Each end of a robot's front console needs a plate that closes it and holds it to the base frame. Nothing else carries the console. That makes 600 plates a year.

Datum: the frame's lower front corner, seen from the side; y rearward, z up.

- Console profile, in front of y = 0: corners at (−22, 111.9), (−68.7, 72.7), (−68.7, 49), (−57, 49) and (−57, −1.5), with radii of 8, 6, 3.5, 1 and 3.5 mm. M4 screw ports at (−10, 105.5), (−62.5, 66), (−50.5, 5) and (−10, 4.5).
- Frame side, behind y = 0: flush with the console's end, with M4 threads at (15, 46) and (15, 84).

Users slap a stop button on the slope. Allow 200 N downward at y = −45, all on one end. The edges are within reach of hands.

Console end and frame side are flush, so one flat plate can lie on both. It follows the console's outline up to y = 0. From there a tab 58 mm high reaches back to y = 24 and takes the two frame screws.

The slap sets the load. 200 N at 60 mm from the screws is 12 N m; over their 38 mm pitch that gives 316 N a screw, or about 330 N with the direct share. On a 4 mm screw in 1.5 mm steel this presses with 55 MPa, which DC01 bears easily.

The plate is laser-cut from 1.5 mm sheet, which needs no tool for the curved outline. It has no folds or countersinks, so the same piece fits either end. All six holes are 4.5 mm, which leaves a little room to line the console up. The plates are tumbled to break their edges, then powder coated.

The part in CadQuery (millimetres):

```python
"""Console end."""

import math
import cadquery as cq

SHEET = 1.5
CLEAR = {3: 3.4, 4: 4.5, 5: 5.5, 6: 6.6, 8: 9.0}
BASE_H = 110
CONSOLE_FLAT = 22
LIP_GAP = 0.4  # between the frame's top and the console's rear lip above it, room for paint
SLOPE, SLOPE_L = 40, 61
CONSOLE_TOP = BASE_H + LIP_GAP + SHEET
NOSE_Y = -CONSOLE_FLAT - SLOPE_L * math.cos(math.radians(SLOPE))
NOSE_H = CONSOLE_TOP - SLOPE_L * math.sin(math.radians(SLOPE))
STEP_H, FRONT_Y = 49, -57
CONSOLE_PORTS = ((-10, 105.5), (-62.5, 66), (-50.5, 5), (-10, 4.5))
CONSOLE_TAB = ((15, 46), (15, 84))


def make_console_end():
    corners = [(-CONSOLE_FLAT, CONSOLE_TOP), (NOSE_Y, NOSE_H), (NOSE_Y, STEP_H), (FRONT_Y, STEP_H), (FRONT_Y, -SHEET)]
    plate = (
        cq.Workplane("YZ")
        .polyline([(0, -SHEET), (0, CONSOLE_TOP), *corners])
        .close()
        .extrude(SHEET)
    )
    for (y, z), radius in zip(corners, (8, 6, 3.5, 1, 3.5)):
        corner = cq.selectors.NearestToPointSelector((SHEET / 2, y, z))
        plate = plate.edges("|X").edges(corner).fillet(radius)

    tab = (
        cq.Workplane("YZ")
        .center(8, (CONSOLE_TAB[0][1] + CONSOLE_TAB[1][1]) / 2)
        .rect(32, 58)
        .extrude(SHEET)
        .edges("|X")
        .fillet(4)
    )
    holes = (
        cq.Workplane("YZ")
        .pushPoints(CONSOLE_PORTS + CONSOLE_TAB)
        .circle(CLEAR[4] / 2)
        .extrude(SHEET)
    )
    return plate.union(tab).cut(holes)


result = make_console_end()
```
